This part keeps an 8 mm ball in the socket of a toy mast, for good. With the ball's centre as datum, the ABS socket offers a round bore of 10.6 mm, open below, from 0.5 to 2.6 mm under the centre. A rubber liner above presses the ball down onto the part. The ball's neck, 4 mm thick, leaves downward and must be able to tilt 32 degrees every way, then stop without being notched. The ball is put in first, at the factory, and 30,000 sockets are closed a year.

The ball has to go in before its seat, so the seat is a separate ring that closes the socket behind it. Made of ABS like the socket, it can be welded in by ultrasound, with no room lost to a thread or clip.

At the bore's own width the ring would have no narrow edge for the ultrasound to melt, and the weld would be weak or missing. It is therefore moulded 11 mm wide, 0.2 mm a side more than the bore, except for its upper 0.5 mm, which is 10.5 mm across and leads it in. The extra melts as the ring is pressed in flush with the socket's lower edge, while a close nest holds the socket from outside. The welding horn presses only inside the joint, so that the surplus, some 9 mm³, can come out below, where nothing touches it.

Once welded, the ring fills the bore: 10.6 mm across and 2.1 high. Inside, the upper part is a sphere of 8.04 mm, which gives the ball 0.04 mm of play. This closes to a mouth of 7.1 mm, so 0.45 mm a side holds the 8 mm ball back.

Below the mouth the hole flares at 32 degrees. The flare's surface passes 2.01 mm from the axis of a fully tilted neck, whose radius is 2. The neck therefore lies along the flare instead of hitting an edge.

With the extra for the weld, the wall is 1.3 mm at the upper end, 1.95 at the mouth and 1.5 at the lower end, which moulds evenly. The pin gate is on the underside, where its scar touches nothing.

The model, in build123d:

```python
"""Socket ring. The hard seat that is welded into the skirt behind the ball; the ball's neck stops on its flare. It is drawn as moulded, with the extra that the weld melts"""

import math
from build123d import *

FOOT_BALL = 8
SOCKET_BELOW = 2.6
SEAT_D, SEAT_TOP, SEAT_MOUTH, SEAT_PLAY = 10.6, -0.5, 7.1, 0.04  # the ring that keeps the ball in
WELD, LEAD_IN_D, LEAD_IN = 0.2, 10.5, 0.5  # what melts, a side more than the skirt's bore (SEAT_D); width and height of the top that enters first
BALL_TILT = 32
SEAT_R = (FOOT_BALL + SEAT_PLAY) / 2
SEAT_MOUTH_Z = -math.sqrt(SEAT_R**2 - (SEAT_MOUTH / 2)**2)

on_ball, flare = lambda z: (math.sqrt(SEAT_R**2 - z**2), z), SEAT_MOUTH / 2 + (SOCKET_BELOW + SEAT_MOUTH_Z) * math.tan(math.radians(BALL_TILT))
with BuildPart() as part:
    with BuildSketch(Plane.XZ):
        with BuildLine():
            Polyline(on_ball(SEAT_TOP), (LEAD_IN_D / 2, SEAT_TOP), (LEAD_IN_D / 2, SEAT_TOP - LEAD_IN), (SEAT_D / 2 + WELD, SEAT_TOP - LEAD_IN),
                     (SEAT_D / 2 + WELD, -SOCKET_BELOW), (flare, -SOCKET_BELOW), on_ball(SEAT_MOUTH_Z))
            ThreePointArc(on_ball(SEAT_MOUTH_Z), on_ball((SEAT_TOP + SEAT_MOUTH_Z) / 2), on_ball(SEAT_TOP))
        make_face()
    revolve(axis=Axis.Z)

result = part.part
```
